A sausage nozzle made of 38 × 1 mm stainless tube needs a foot by which a hand-tightened ring nut can clamp it to the outlet of a meat press. The outlet's flat end face has a 46 mm bore and is 53 mm across; the nut has a 49 mm hole in a lip 3 mm thick, and turns around the foot. Meat at up to 0.4 MPa pushes the nozzle off with about 750 N, the joint must seal without a loose gasket, and the 3,000 made each year are washed after every batch.

The foot is a short cone with a flange, pressed from 1 mm 304 sheet like the tube it is welded to. Blanking, pressing and piercing suit 3,000 a year better than turning away a thick bar.

The flange is 53 mm across, the same as the outlet's face. The bends have a 2 mm inside radius and run out at 49 mm, so a flat ring 2 mm wide lies right under the nut's lip and is squeezed metal on metal.

From there the cone rises through the nut's hole to a flat top, 7 mm above the outlet's face. Flange and lip together take 4 mm, so the weld to the tube stands 3 mm clear of the nut, where a torch and a polishing wheel can reach it. The top is pierced to 36 mm, the tube's own bore, and no step catches meat at the seam.

CAD program (CadQuery, mm):

```python
"""Nozzle root."""

import math

import cadquery as cq

NUT_HOLE = 49
NOZZLE_D = 38
NOZZLE_T = 1
ROOT_L = 7
ROOT_FLANGE = 53

# Centre line of the sheet at the two bends
TOP_BEND = (NOZZLE_D / 2 + 1.5, ROOT_L - NOZZLE_T / 2)
FLANGE_BEND = (NUT_HOLE / 2 - 1.7, NOZZLE_T / 2)

HOLE_R = NOZZLE_D / 2 - NOZZLE_T
INSIDE_R = 2 * NOZZLE_T

# Sideways shift of the sharp corners from the centre line
turn = math.atan2(TOP_BEND[1] - FLANGE_BEND[1], FLANGE_BEND[0] - TOP_BEND[0])
mitre = NOZZLE_T / 2 * math.tan(turn / 2)


def bends(body, *heights):
    """Circular edges of the bends at the given heights."""
    return body.edges("%CIRCLE").filter(
        lambda e: NOZZLE_D / 2 < e.radius() < NUT_HOLE / 2
        and any(abs(e.Center().z - z) < 1e-4 for z in heights)
    )


root = (
    cq.Workplane("XZ")
    .polyline([
        (HOLE_R, ROOT_L),
        (TOP_BEND[0] + mitre, ROOT_L),
        (FLANGE_BEND[0] + mitre, NOZZLE_T),
        (ROOT_FLANGE / 2, NOZZLE_T),
        (ROOT_FLANGE / 2, 0),
        (FLANGE_BEND[0] - mitre, 0),
        (TOP_BEND[0] - mitre, ROOT_L - NOZZLE_T),
        (HOLE_R, ROOT_L - NOZZLE_T),
    ])
    .close()
    .revolve(360, (0, 0, 0), (0, 1, 0))
)

root = bends(root, NOZZLE_T, ROOT_L - NOZZLE_T).fillet(INSIDE_R)
root = bends(root, 0, ROOT_L).fillet(INSIDE_R + NOZZLE_T)

result = root
```
